Glasses in a drop-front bar stand on a high, narrow shelf. Design that shelf for 3 kg.

It is carried at its ends only, by grooved supports on two walls 676 mm apart. The supports project 14 mm. Their grooves are 7 mm deep and 9.8 high, and run from 240 to 402 mm behind the cabinet's front, open at both ends. A quilted lining behind reaches forward to 403 mm. Bottles stand in front, so nothing may project past the supports.

The shelf must go in from the front once the case is closed. It should look light, and sag under 3 mm. One per cabinet, 200 a year.

The groove height suits 9 mm board, with 0.8 mm over for lacquer and glue. I choose mahogany plywood, which won't cup and jam in the grooves.

Between the supports the free span is 676 - 28 = 648 mm. With 30 N spread along it and 7 GPa, the sag is 5 x 30 x 648³ / (384 x 7,000 x 9,840) = 1.5 mm, even with the ends taken as free to turn. That is half the limit, so no front stiffener is needed to spoil the thin edge.

The groove floors are 662 mm apart and the shelf is 661 long. It slides in without jamming and still sits at least 6 mm deep at either end. Its depth is 162 mm, the same as the supports, which keeps it 1 mm off the lining. Glue in the grooves holds it. Sawn, routed to size and lacquered.

The model, in FreeCAD:

```python
"""Upper bar shelf. The origin is on its underside, at the middle of its front edge, 240 mm behind the cabinet's front; y runs to the rear."""

import FreeCAD as App
import Part
from FreeCAD import Vector

BAR_W = 676
SHELF_T = 9
SHELF_PLAY = 1
BAR_CLEAT_FLOOR = 7
BAR_SHELF_END = 402
BAR_SHELF_FRONT = 240  # front edge

length = BAR_W - 2 * BAR_CLEAT_FLOOR - SHELF_PLAY
depth = BAR_SHELF_END - BAR_SHELF_FRONT
shelf = Part.makeBox(length, depth, SHELF_T, Vector(-length / 2, 0, 0))

result = shelf
Part.show(result)
```
